In a tug's lifting mast, a carriage with two side cheeks carries the coupling that lifts and tows a trolley. This is the carriage's rear plate. Heights are from the floor with the lift down, x from the middle.

- Two 25 mm cheeks end on its front face, outer faces at x ±162, z 100 to 715. A bridge joins them at z 615 to 640.
- A hydraulic cylinder between the cheeks, at x 0, comes within 12.5 of the plate.
- On its rear face sits a removable coupling plate, 324 wide, z 160 to 360, with six 22 mm holes at x 0 and ±80, z 195 and 325. A welded ledge, 25 high, supports it from below.
- Load on two pins 100 behind the rear face: 47 kN down, 18.6 kN backward, and a twist of 21 kN m about the vertical.

It travels 250 up and down. 60 are needed each year.

The twist of 21 kN m decides this piece. A plate across the full width of both cheeks ties them together over almost their whole height, so that the twist cannot shift one against the other. It is laser cut from 25 mm S355, 324 by 590, and welded to the cheeks, bridge and ledge.

The coupling plate is held by six M20 screws. Nuts on the middle two would not fit in the 12.5 mm in front of the plate, so all six holes are tapped right through. 25 mm of thread is 1.25 diameters. Taken about the plate's far edge, the twist pulls the outermost screws with about 28 kN each, which M20 carries easily.

The lower edge lies at z 125, 10 below the ledge, so that the ledge can be welded along its underside. The upper edge ends level with the cheeks. Corners are rounded by 8, and the outline is broken by 0.3.

The model, in build123d:

```python
"""Carriage plate."""

import math
from functools import cache
from typing import NamedTuple
from build123d import *

UP = (0, 0, 1)
RIGHT = (1, 0, 0)
BACK = (0, 1, 0)
FRONT = (0, -1, 0)
CUT = Mode.SUBTRACT
PITCH = {3: 0.5, 4: 0.7, 5: 0.8, 6: 1, 8: 1.25, 10: 1.5, 12: 1.75, 14: 2, 16: 2, 20: 2.5}


class Holes(NamedTuple):
    """Like holes. kind: plain, stopped (plain and blind), tapped (through), blind (tapped), sunk, counterbored or reamed."""
    at: list
    along: tuple
    d: float
    depth: float
    kind: str = "plain"
    head: tuple = ()  # countersink diameter, or counterbore diameter and depth
    pitch: float = 0


def corners_of(u, v, centre=(0, 0)):
    return [(centre[0] + a * u, centre[1] + b * v) for a, b in ((1, 1), (-1, 1), (-1, -1), (1, -1))]


def at_y(y, points):
    return [(u, y, v) for u, v in points]


PLATE = 25
EDGE_BREAK = 0.3  # the cut outline is broken on both faces with a hand beveller, before welding and coating
CARRIAGE_HALF = 162
CARRIAGE_Z = (100, 715)
COUPLING_LOW = 160
COUPLING_BOLTS = [(x, COUPLING_LOW + z) for x in (-80, 0, 80) for z in (35, 165)]
CARRIAGE_PLATE_HOLES = [Holes(at_y(PLATE, COUPLING_BOLTS), FRONT, 20, PLATE, "tapped")]


def facing(point, normal, across=None):
    """A place whose z points along the normal."""
    normal = Vector(normal)
    across = Vector(across or (BACK if abs(normal.X) > 0.9 else RIGHT))
    return Location(Plane(tuple(point), x_dir=across - normal * across.dot(normal), z_dir=normal))


def outline(corners):
    """A face through (u, v) or (u, v, radius) corners."""
    spots, runs = [Vector(*c[:2]) for c in corners], []
    for k, corner in enumerate(corners):
        here = spots[k]
        if len(corner) < 3 or not corner[2]:
            runs.append([here])
            continue
        back, on = (spots[k - 1] - here).normalized(), (spots[(k + 1) % len(spots)] - here).normalized()
        half = math.radians(back.get_angle(on)) / 2
        reach = corner[2] / math.tan(half)
        runs.append([here + back * reach, here + (back + on).normalized() * (corner[2] / math.sin(half) - corner[2]), here + on * reach])
    edges = []
    for run, after in zip(runs, runs[1:] + runs[:1]):
        if len(run) == 3:
            edges.append(Edge.make_three_point_arc(*run))
        if (after[0] - run[-1]).length > 1e-6:
            edges.append(Edge.make_line(run[-1], after[0]))
    face = Face(Wire(edges))
    return face if face.normal_at().Z > 0 else -face


def prism(face, axis, span, mode=Mode.ADD):
    """Extrudes a sketch over a span of the axis; it lies in YZ, XZ or XY."""
    plane, way = {"X": (Plane.YZ, RIGHT), "Y": (Plane.XZ, BACK), "Z": (Plane.XY, UP)}[axis]
    extrude(Pos(Vector(way) * span[0]) * (plane * face), span[1] - span[0], dir=way, mode=mode)


def oblong(width, height, centre=(0, 0), radius=0):
    return outline([(*c, radius) for c in corners_of(width / 2, height / 2, centre)])


def core_of(holes):
    """Diameter and full depth of the drill that goes before a blind tap or reamer."""
    if holes.kind == "reamed":
        return holes.d - 0.2, holes.depth + 2
    pitch = holes.pitch or PITCH[holes.d]
    return round(holes.d - pitch + 0.01, 1), holes.depth + 2.5 * pitch


def drill(*sets, blind_reamed=False):
    for holes in sets:
        r, depth = holes.d / 2, holes.depth
        side = [(r, 0), (r, -depth), (0, -depth)]
        if holes.kind == "blind" or holes.kind == "reamed" and blind_reamed:
            core, deep = core_of(holes)
            side = [(r, 0), (r, -depth), (core / 2, -depth), (core / 2, -deep), (0, -deep - 0.3 * core)]
        elif holes.kind == "stopped":
            side = [(r, 0), (r, -depth), (0, -depth - 0.3 * holes.d)]
        elif holes.kind == "sunk":
            side = [(holes.head[0] / 2, 0), (r, r - holes.head[0] / 2), *side[1:]]
        elif holes.kind == "counterbored":
            side = [(holes.head[0] / 2, 0), (holes.head[0] / 2, -holes.head[1]), (r, -holes.head[1]), *side[1:]]
        cutter = Solid.revolve(Plane.XZ * outline([(0, 0), *side]), 360, Axis.Z)
        with Locations(*[facing(p, -Vector(holes.along)) for p in holes.at]):
            add(cutter, mode=CUT)


def cut_edges(sheet):
    """The outline of a flat or folded sheet, on both of its faces."""
    beside, edges = {}, []
    for face in sheet.faces():
        for edge in face.edges():
            beside.setdefault(edge, []).append(face)
    for largest in sheet.faces().sort_by(SortBy.AREA)[-2:]:
        skin = [largest]
        for face in skin:
            for edge in face.edges().filter_by(GeomType.LINE):
                skin += [f for f in beside[edge] if f not in skin and f.normal_at(edge @ 0.5).dot(face.normal_at(edge @ 0.5)) > 0.9999]
        edges += [edge for face in skin for edge in face.outer_wire().edges() if any(f not in skin for f in beside[edge])]
    return edges


def break_edges(edges, size):
    """With a size of 0 the piece stays as the laser leaves it."""
    if size:
        chamfer(edges, size)


@cache
def make_carriage_plate(edge=EDGE_BREAK):
    low, high = COUPLING_LOW - 35, CARRIAGE_Z[1]
    with BuildPart() as part:
        prism(oblong(2 * CARRIAGE_HALF, high - low, (0, (low + high) / 2), 8), "Y", (0, PLATE))
        drill(*CARRIAGE_PLATE_HOLES)
        break_edges(cut_edges(part), edge)
    return part.part


result = make_carriage_plate()
```
